A load-carrying quadcopter needs propellers that turn anticlockwise seen from above; this is that hand.

- Diameter: 381 mm.
- Lift: 31 N in steady hover, 62 N for a few seconds. The motor gives 0.85 N m continuously and 1.5 N m at peak, and turns at up to 11,250 rpm.
- Seat: a flat face 19 mm across, with a 6 mm shaft standing up from it. The shaft's M6 thread starts 11 mm above the seat, and its top is 28 mm above.
- A washer, 18 mm outside and 1.6 mm thick, and a locknut 9.1 mm high clamp the hub. Friction alone drives it.
- It gets broken in the field, so it must be cheap to replace.
- 4,000 a year.

Cheap spares at 4,000 a year justify a mould, so the propeller is one piece in glass-filled nylon, with its bore drilled afterwards to 6.1 mm.

Three blades share the lift. Their width, seen from above, grows to 33 mm at a radius of 71 mm and narrows toward the tip. Blade angle falls from 28° to 9°; at 146 mm it is 11°, which advances 2π x 146 x tan 11° = 178 mm a turn, or 7 inches.

Thickness follows the bending. At peak each blade lifts 21 N, centred near 135 mm, so the root carries about 2.5 N m. There the blade is 5.4 mm thick, with a 1.5 mm fillet into the hub. The section there is 16.5 mm wide and thins to its edges, which leaves a modulus of about 36 mm³. I expect some 70 MPa from bending, plus the centrifugal pull, so it needs a spin test. The tip is 1.7 mm thick, and edges stay 1 mm so that they fill.

The hub is 22 mm across and 13 mm high. Six pockets from below keep its walls thin, so it cools without sinking.

The model, in CadQuery:

```python
"""Propeller CCW."""

import math
import cadquery as cq

PROP_R, BLADES, HUB_D, HUB_H, HUB_BORE = 190.5, 3, 22, 13, 6.1
BLADE_ROWS = [(5, 7, -7, 8, 5.4), (13, 8.5, -8, 16, 5.4), (22, 10.5, -9.5, 24, 5.5), (32, 12.5, -11.5, 28, 5.5),
              (44, 14.5, -13, 28, 5.4), (57, 16.5, -14.5, 27, 5.2), (71, 17.5, -15.5, 24.5, 4.9), (86, 17.5, -15, 21, 4.6),
              (101, 17, -13.5, 18, 4.2), (116, 15.5, -12, 15, 3.8), (131, 14, -10.5, 13, 3.4), (146, 12.5, -9, 11, 2.9),
              (161, 11, -7.5, 10, 2.5), (176, 9.5, -6.5, 9.5, 2.1), (191, 8, -5.5, 9, 1.7)]
BLADE_EDGE, CAMBER, RAKE = 1, 0.035, 7
TIP_OUTLINE = [(180, 10.5, 0), (PROP_R, 7.5, 8), (PROP_R, -5, 7), (180, -8, 0)]
HUB_BARREL, ROOT_BLEND = 0.3, 1.5
HUB_POCKETS, POCKET_D, POCKET_R, POCKET_DEPTH = 6, 4.5, 7, 10.5
DRAFT = 1


def blade_line(row, s, face=0):
    """A point of a blade's section, from the trailing edge (s = 0) to the leading edge (s = 1): on the camber line, or the upper (1) or lower (-1) face."""
    r, lead, trail, angle, thick = row
    y, slope = trail + s * (lead - trail), math.tan(math.radians(angle))
    z = HUB_H / 2 + RAKE * (r / PROP_R) ** 2 + y * slope + CAMBER * (lead - trail) * 4 * s * (1 - s)
    belly = math.sin(math.pi * s ** 1.5) ** 0.8 if 0 < s < 1 else 0
    return y, z + face * (BLADE_EDGE + (thick - BLADE_EDGE) * belly) / 2


stations = [k / 10 for k in range(11)]
sections = []
for row in BLADE_ROWS:
    upper, lower = ([cq.Vector(*blade_line(row, s, face)) for s in stations] for face in (1, -1))
    edges = [
        cq.Edge.makeSpline(lower),
        cq.Edge.makeLine(lower[-1], upper[-1]),
        cq.Edge.makeSpline(upper[::-1]),
        cq.Edge.makeLine(upper[0], lower[0]),
    ]
    section = cq.Face.makeFromWires(cq.Wire.combine(edges)[0])
    place = cq.Location(cq.Plane.named("YZ", (row[0], 0, 0)))
    sections.append(section.moved(place).outerWire())

tip = [(x, y) for x, y, _ in TIP_OUTLINE]
outline = (
    cq.Workplane("XY", origin=(0, 0, -2 * HUB_H))
    .polyline([(0, HUB_D), (170, HUB_D), *tip, (170, -HUB_D), (0, -HUB_D)])
    .close()
    .extrude(4 * HUB_H)
    .edges("|Z").edges(">X").edges(">Y").fillet(TIP_OUTLINE[1][2])
    .edges("|Z").edges(">X").edges("<Y").fillet(TIP_OUTLINE[2][2])
)
blade = cq.Workplane(obj=cq.Solid.makeLoft(sections)).intersect(outline)

r = HUB_D / 2
propeller = (
    cq.Workplane("XZ")
    .moveTo(r - HUB_BARREL, 0)
    .threePointArc((r, HUB_H / 2), (r - HUB_BARREL, HUB_H))
    .lineTo(0, HUB_H)
    .lineTo(0, 0)
    .close()
    .revolve(360, (0, 0), (0, 1))
    .rotate((0, 0, 0), (0, 0, 1), 180 / BLADES)
)
for k in range(BLADES):
    propeller = propeller.union(blade.rotate((0, 0, 0), (0, 0, 1), k * 360 / BLADES))


def at_root(edge):
    """Whether an edge lies on the hub's wall."""
    points = [edge.positionAt(s) for s in (0, 0.5, 1)]
    return all(math.hypot(p.x, p.y) < r + 0.1 for p in points)


propeller = propeller.edges("%BSPLINE").filter(at_root).fillet(ROOT_BLEND)

pockets = (
    cq.Workplane("XY")
    .polarArray(POCKET_R, 180 / HUB_POCKETS, 360, HUB_POCKETS)
    .circle(POCKET_D / 2)
    .extrude(POCKET_DEPTH, taper=DRAFT)
    .faces(">Z").edges().fillet(0.8)
)
bore = cq.Workplane("XY").circle(HUB_BORE / 2).extrude(HUB_H)

result = propeller.cut(pockets).cut(bore)
```
